Under a drone's left wing, this cover closes the servo bay and carries the servo. The elevon's hinge line is swept back 12°: measure x forward from it and square to it, y inboard from the linkage plane and z up from the chord plane. A frame, 62 × 68 mm with 2.5 mm walls and centred at x = 111, y = 25, offers its face at z = -10 and four 2.2 mm screws, in 6 mm bosses, at x = 83.5 and 138.5, y = 17.5 and 52. The servo lies on its side: its lugs rest at y = 13.5, with screws at x = 93.25 and 128.25, z = -3.3. Its case fills x = 96.5 to 125 between them and y = 6.5 to 32.5, down to z = -9.8. Its 13 mm arm swings 34° each way about x = 118 in the linkage plane, hanging down to z = -19 with its 6 mm wide clevis, and a rod runs aft. Stall torque is 0.35 N m, and the cover also bridges this opening in a wing that carries 40 N of lift. The drone slides to a stop on grass. Build 300 a year.

The stalled servo pushes the rod with 0.35 N m/13 mm = 27 N, and with 32 N at full throw, where the arm's lever is down to 10.8 mm. The cover has to take that to four small screws. It needs posts, ribs and a slot in one thin piece, so I sinter it in PA12; 300 a year don't pay for a tool.

The plate is 2 mm thick. Two posts stand on it behind the servo's lugs, each with a screw hole 1.7 mm wide. Feet 3 mm high lead from the posts toward the frame screws, one pair of which lies in line with the posts.

The arm passes through a slot of 26 × 9 mm. At full throw the clevis rises toward the plate, so a trough 0.8 mm deep is sunk in the outside, and a pad inside makes up the lost thickness and stiffens the slot's edge.

Ahead of the slot a ramp 10 mm wide reaches down to z = -20, 1 mm lower than the arm, to push grass aside. Grass comes in at 12° to x and drifts 2.2 mm outboard on its way to the hanging clevis, so that behind a ramp 3 mm wide, centred on the linkage plane, 3.7 mm of the clevis's 6 mm would stand open on the inboard side. The ramp therefore runs from y = -3 to y = 7, which shields the clevis's nose through its whole swing. The reserve under wing lift is small and is to be load-tested.

The model, in OpenSCAD:

```openscad
/* Left servo cover: the right one, drawn on the brief's axes, is mirrored, so that in the result y runs outboard. */

$fn = 96;
eps = 0.01;

TAPPING_PILOT = 1.7;
SERVO_AHEAD = 118;  // the servo's axis from the hinge line
SERVO_SUNK = 3.3;
SERVO = [28.5, 13, 26];
SERVO_AXIS = 7;
SERVO_PITCH = 35;
ARM_AT = 13.5;
HATCH_SEAT = -10;  // the servo cover's seat under the chord plane
HATCH_T = 2;
SERVO_BAY = [62, 68];
SERVO_BAY_AT = [111, 25];
SERVO_SCREWS = [for (x = [-27.5, 27.5], y = [ARM_AT + 4, 52]) [SERVO_BAY_AT[0] + x, y]];  // one pair in line with the servo's posts
CLEVIS_W = 6;

SERVO_MID = SERVO_AXIS - SERVO[0] / 2;
EAR_XS = [SERVO_MID - SERVO_PITCH / 2, SERVO_MID + SERVO_PITCH / 2];

under = HATCH_SEAT - HATCH_T;

module rounded_rectangle(size, r) {
    offset(r = r) square([size[0] - 2 * r, size[1] - 2 * r], center = true);
}

module plate() {
    difference() {
        translate([0, 0, under])
            linear_extrude(HATCH_T)
                difference() {
                    translate(SERVO_BAY_AT) rounded_rectangle(SERVO_BAY, 3);
                    translate([SERVO_AHEAD - 1, 0]) rounded_rectangle([26, CLEVIS_W + 3], 2);
                    for (p = SERVO_SCREWS)
                        translate(p) circle(1.35);
                }
        // the clevis rises here at full throw
        translate([SERVO_AHEAD + 12 - SERVO_BAY[0], -(CLEVIS_W + 5) / 2, under - eps])
            cube([SERVO_BAY[0], CLEVIS_W + 5, 0.8 + eps]);
    }
}

module posts() {
    difference() {
        for (u = EAR_XS)
            translate([SERVO_AHEAD + u - 5.5 / 2, ARM_AT, HATCH_SEAT])
                cube([5.5, 8, SERVO[1] - 2]);
        for (u = EAR_XS)
            translate([SERVO_AHEAD + u, ARM_AT - eps, -SERVO_SUNK])
                rotate([-90, 0, 0])
                    cylinder(r = TAPPING_PILOT / 2, h = 8 + 2 * eps);
    }
}

module feet() {
    translate([0, 0, HATCH_SEAT])
        linear_extrude(3) {
            // feet that lead the posts' loads to the screws
            for (i = [0, 1])
                translate([SERVO_AHEAD + EAR_XS[i] + 1.5 * (2 * i - 1), ARM_AT]) {
                    translate([-8.5 / 2, 0]) square([8.5, 10]);
                    translate([-3.5 / 2, 0]) square([3.5, 38]);
                }
            // and a pad over the clevis's trough, which runs round the arm's slot to both feet
            translate([SERVO_AHEAD - 35, -CLEVIS_W]) {
                for (size = [[22, 2 * CLEVIS_W], [7, ARM_AT + CLEVIS_W], [55, 1.5]])
                    square(size);
                translate([48.5, 0]) square([6.5, ARM_AT + CLEVIS_W]);
            }
        }
}

// the ramp's middle lies inboard, where the grass comes from
module ramp() {
    translate([0, 2, 0])
        rotate([90, 0, 0])
            linear_extrude(10, center = true)
                polygon([
                    [SERVO_AHEAD + 13, under + 0.5],
                    [SERVO_AHEAD + 13, under - 8],
                    [SERVO_AHEAD + 15, under - 8],
                    [SERVO_AHEAD + 22, under + 0.5]
                ]);
}

// Carries the servo on two posts, and has a ramp that keeps grass from the arm.
module right_servo_cover() {
    union() {
        plate();
        posts();
        feet();
        ramp();
    }
}

mirror([0, 1, 0]) right_servo_cover();
```
